In a microscope's illuminator, a horizontal beam meets the upright optical axis at a 20 mm beam splitter cube. Design the piece that holds the cube there, with a lens ahead of it (18 across, rim 2, bulge 1.1) and a black glass absorber behind it (15.9 across, 18 long). Counted rearward from the axis, the body has a 38 bore from -16, where a shoulder with a 17 opening stops it, to 56, where a plate closes it; an M4 screw presses in from the side at 40. Light needs an 18 way down to the objective and a free way up to the camera. It must come out for cleaning. 60 a year.

One plug carries all three optics, so they are aligned and glued on the bench and slide in together. Turned from 6061 bar to 37.95, it has 0.05 of play in the bore; it is 71.5 long, which leaves 0.5 before the closing plate.

From the front, an 18.1 bore 3.5 deep takes the lens and leaves its crown 0.4 below the face. A 16 bore behind it forms the lens's shoulder and ends at 36, where the absorber bottoms. The cube's pocket is milled from above, 20.2 along the beam and 27 across it, so its 3.5 corner radii stay clear of the cube. Its floor lies 10 below the beam, which centres the cube, and an 18 hole leads on down. An M6 thread in the rear, 14 deep, takes a puller. Black anodising soaks up stray light.

The part in FreeCAD (millimetres):

```python
"""Splitter holder. Slides into the cross bore and plugs it. z runs rearward from the optical axis; the cube's pocket opens to -y."""

import FreeCAD as App
import Part
from FreeCAD import Vector

PLAY = 0.1  # clearance: on the diameter of the lens's seat, and on each side of the cube along the beam; the plug has half of it in its bore
EDGE = 0.5  # chamfer on turned edges
BRIDGE_Y = (690, 820)
STAGE_H = 54
AXIS_Y = 570
OPTICS_Y = BRIDGE_Y[0] - STAGE_H - AXIS_Y
OPTICS_T = 10
BODY_Y = (-75, OPTICS_Y - OPTICS_T)
CUBE = 20
HOLDER_D = 38
HOLDER_Y = -16
FIELD_LENS = (18, 2, 1.1)
LENS_SINK = 3.5
TRAP_D = 16
TRAP_Y = (18, 36)

radius, front, rear = (HOLDER_D - PLAY / 2) / 2, HOLDER_Y, BODY_Y[1] - 0.5

holder = Part.makeCylinder(radius, rear - front, Vector(0, 0, front))
holder = holder.makeChamfer(EDGE, [e for e in holder.Edges if isinstance(e.Curve, Part.Circle)])

# the cube's pocket, open to -y
half_x, half_z = CUBE / 2 + 3.5, CUBE / 2 + PLAY
pocket = Part.makeBox(2 * half_x, HOLDER_D + CUBE / 2, 2 * half_z, Vector(-half_x, -HOLDER_D, -half_z))
pocket = pocket.makeFillet(3.5, [e for e in pocket.Edges if e.BoundBox.YLength > 1])

lens_seat = Part.makeCylinder((FIELD_LENS[0] + PLAY) / 2, LENS_SINK, Vector(0, 0, front))
trap = Part.makeCylinder(TRAP_D / 2, TRAP_Y[1] - front, Vector(0, 0, front))
side_hole = Part.makeCylinder((CUBE - 2) / 2, HOLDER_D, Vector(0, 0, 0), Vector(0, 1, 0))
puller_hole = Part.makeCylinder(6 / 2, 14, Vector(0, 0, rear - 14))  # M6, drawn at its nominal size, for a puller

for tool in (pocket, lens_seat, trap, side_hole, puller_hole):
    holder = holder.cut(tool)

result = holder.removeSplitter()
Part.show(result)
```
